Design the plate that joins the palm of a small robotic hand to the four legs of its stand. From the stand's axis: the palm sits on top with a round boss of 18 mm and three radial ribs, 4 mm wide, and is clamped by an M5 bolt on the axis, with a 10 mm washer beneath; a key on the palm, 4 mm wide, 8 mm long radially and 2.6 mm deep with a 0.4 mm chamfer round its end, points down 16 mm out. The legs come from below with tenons 13 mm wide, 3 mm thick and 3 mm long, centred 26.5 mm out at 90°, broad faces square to the radius, one of them in line with the key. Straight fingers that push sideways at their tips can twist the palm about the bolt with up to 1.7 N m. Five a year, used indoors.

A single bolt would let the palm turn as soon as its clamp eased, so the key has to take the twist: 1700 N mm ÷ 16 mm is about 106 N, or some 6 MPa on the key's flank. Plywood of 3 mm bears that and is deeper than the key, so the boss and ribs, not the key's end, sit on the face.

The disc is laser-cut, with every feature a straight cut through it:

- a 5.5 mm bolt hole;
- a key slot of 4.5 × 8.5 mm;
- four leg slots of 13.3 × 3.3 mm, loose enough for glue.

At 68 mm across, about 5 mm of wood remains outside the corners of the leg slots. Between the key slot and the leg slot in line with it 4.6 mm remains.

The model, in CadQuery:

```python
"""Top disc."""

import cadquery as cq

RIB_T = 4
KEY_L, KEY_AT, KEY_PLAY = 8, 16, 0.5  # a key under one of the palm's ribs stops the palm turning on its bolt
M5_CLEAR = 5.5
PLY = 3
SLOT_PLAY = 0.3
TOP_D = 68
LEG_AT = 26.5
TENON_W = 13
LEGS = 4


def mortises():
    return (
        cq.Workplane("XY")
        .polarArray(LEG_AT, 0, 360, LEGS)
        .rect(PLY + SLOT_PLAY, TENON_W + SLOT_PLAY)
        .extrude(PLY)
    )


result = (
    cq.Workplane("XY")
    .circle(TOP_D / 2)
    .circle(M5_CLEAR / 2)
    .moveTo(0, KEY_AT)
    .rect(RIB_T + KEY_PLAY, KEY_L + KEY_PLAY)
    .extrude(PLY)
    .cut(mortises())
)
```
